Wanted: a coupling between a servo's round horn and an 8 mm shaft, the same for every wheel and steering drive of a rover.

Datum: the horn's face, on the common axis.

- Horn: 20 mm across, 2.5 thick, with four M2 threads on a 15 mm circle. In its middle a screw head, 5.4 mm across, stands 1.8 mm proud of the face.
- Shaft: 7.95 mm, its end 6 mm from the datum. A flat, 6 mm long and 3.2 mm from the axis, is centred 10.5 mm from the datum.
- Room: a clip on the shaft starts 15.1 mm from the datum. The space round the axis is 33 mm across.
- Torque: 0.6 N m lasting, 1.7 N m when the servo stalls.
- The servo must come off the shaft with a hex key from the side, without loosening the horn.
- Ten per rover, 200 a year, no moulds.

A plain drum, 22 mm across and 15 long, fills the room between horn and clip. It is printed solid in PETG, standing on the horn's face, and its bore is reamed to 8 mm so that shaft and servo line up.

Four long M2 screws go down into the horn, with 13 mm of plastic under their heads, which are sunk clear of the clip. At stall each takes 1.7 / (4 × 0.0075) = 57 N.

An M3 set screw in a brass insert bears on the shaft's flat, between two of those screws. The insert enters from the bore side, through a 5 mm hole in the opposite wall, so tightening pushes it deeper and not out. This is the weak point. The screw's flat tip, 2 mm across, resists at a 1 mm lever, so without friction a stall means 1.7 kN, or about 24 MPa of shear round the 5.7 mm insert. Lasting torque gives 8 MPa. Stalls must stay short, and the joint needs a test.

The part in CadQuery (millimetres):

```python
"""Coupler."""

import math
import cadquery as cq

PRESS = 0.05                                    # interference of a press fit
INSERT_D = 4
INSERT_HOLE = INSERT_D - PRESS
LONG_INSERT_L, INSERT_WELL, IRON_HOLE = 5.7, 4.5, 5   # a set screw's insert, its distance from the axis, and the way in for the iron
SHAFT_BORE = 8
COUPLED, COUPLER_D, COUPLER_L = 9, 22, 15       # COUPLED: length of shaft in the coupler
SET_AT = COUPLED / 2
HORN_SCREW_R = 7.5
HORN_SEAT = 13
HORN_SCREWS = [(HORN_SCREW_R * math.cos(math.radians(a)), HORN_SCREW_R * math.sin(math.radians(a))) for a in (45, 135, 225, 315)]


def set_screw_seat(z, reach):
    """The insert goes in from the bore's side, so that tightening seats it deeper. The iron brings it straight through the opposite wall,
    whose hole runs on as a well that keeps the melt out of the reamed bore."""
    axis = cq.Workplane("YZ", origin=(0, 0, z))
    seat = axis.circle(INSERT_HOLE / 2).extrude(INSERT_WELL + LONG_INSERT_L)
    screw = axis.circle(3.2 / 2).extrude(reach)
    iron = axis.workplane(offset=INSERT_WELL).circle(IRON_HOLE / 2).extrude(-(INSERT_WELL + reach))
    return seat.union(screw).union(iron)


def make_coupler():
    """z = 0 is the face on the horn; the shaft enters from above."""
    return (
        cq.Workplane("XY")
        .circle(COUPLER_D / 2)
        .circle(SHAFT_BORE / 2)
        .extrude(COUPLER_L)
        .edges("%CIRCLE")
        .chamfer(0.4)
        .faces(">Z")
        .workplane(origin=(0, 0, 0))
        .pushPoints(HORN_SCREWS)
        .cboreHole(2.2, 4.2, COUPLER_L - HORN_SEAT)
        .cut(set_screw_seat(COUPLER_L - COUPLED + SET_AT, COUPLER_D))
    )


result = make_coupler()
```
